A camera ball tilts between the two cheeks of a yoke. One side has the drive; this part is the pivot on the other. Distances are along the tilt axis, from the cheek's outer face inward.
- Cheek: 6.5 thick, plastic, with a 26.9 hole and three pilot holes for 2.9 tapping screws on a 35 circle.
- Bearing 6803 (17 x 26 x 5) lies from 9.5 to 14.5, its outer ring in the ball. Its inner ring is 19.9 outside.
- The ball already hangs in the yoke when this part goes in from outside, and nobody can reach the bearing then.
- A flat row of wires, 8 wide, passes along the axis into the ball.
- Under a cover there is room outside the cheek: 7 high, 28 in radius.
- Load 25 N across the axis; the ball swings through 130°.
- 30 a year.

The order of assembly shapes this part. The bearing can't be fitted inside, so it is pressed on at the bench and travels through the cheek with the pivot. Its 26 outside passes the 26.9 hole.

I turn it from 6061 bar, so that pilot and bearing seat run true. A 42 x 3 flange rests on the cheek's outer face, with three 3.2 holes for the screws. A pilot of 26.5, 6 long, centres it in the hole. Then comes a neck of 19.5, which touches only the bearing's inner ring, and the 17 seat from 9.5 to 15. That supports the ring's full width, with a chamfer to start the press.

A 10 mm bore passes the wires and leaves 3.5 mm of wall at the seat. With 25 N across the axis the stress is negligible; the fits set the sizes.

The part in build123d (millimetres):

```python
"""Trunnion."""

import math
from build123d import *

def sin(degrees):
    return math.sin(math.radians(degrees))


def cos(degrees):
    return math.cos(math.radians(degrees))


CHEEK_OUT = 80
IDLER_BORE = 17
IDLER_WIDTH = 5
IDLER_X = 65.5
TRUNNION_D, TRUNNION_PILOT, TRUNNION_NECK, TRUNNION_BORE, TRUNNION_FLANGE, TRUNNION_T, TRUNNION_CIRCLE = 26.5, 6, 19.5, 10, 42, 3, 35
CLEAR = {2.2: 2.4, 2.5: 2.7, 2.9: 3.2, 3: 3.4, 4: 4.5, 5: 5.5}


def circle_of(d, count=4, start=45):
    return [(d / 2 * cos(start + 360 * k / count), d / 2 * sin(start + 360 * k / count)) for k in range(count)]


def half_section(outside, bore=None):
    """What is revolved about Z: outside and bore as (diameter, z), both rising."""
    bore = bore or [(0, outside[0][1]), (0, outside[-1][1])]
    return Plane.XZ * Face(Wire.make_polygon([(d / 2, z) for d, z in outside + bore[::-1]]))


TRUNNION_SHOULDER = CHEEK_OUT - IDLER_X - IDLER_WIDTH
TRUNNION_END = TRUNNION_SHOULDER + IDLER_WIDTH + 0.5
TRUNNION_OUTSIDE = [(TRUNNION_FLANGE, -TRUNNION_T), (TRUNNION_FLANGE, 0), (TRUNNION_D, 0), (TRUNNION_D, TRUNNION_PILOT - 0.5), (TRUNNION_D - 1, TRUNNION_PILOT),
                    (TRUNNION_NECK, TRUNNION_PILOT), (TRUNNION_NECK, TRUNNION_SHOULDER), (IDLER_BORE, TRUNNION_SHOULDER), (IDLER_BORE, TRUNNION_END - 0.5), (IDLER_BORE - 1, TRUNNION_END)]
TRUNNION_INSIDE = [(TRUNNION_BORE, -TRUNNION_T), (TRUNNION_BORE, TRUNNION_END)]
TRUNNION_SCREWS = circle_of(TRUNNION_CIRCLE, 3, 60)

with BuildPart() as trunnion:
    revolve(half_section(TRUNNION_OUTSIDE, TRUNNION_INSIDE), Axis.Z)
    with Locations(TRUNNION_SCREWS):
        Hole(CLEAR[2.9] / 2)

result = trunnion.part
```
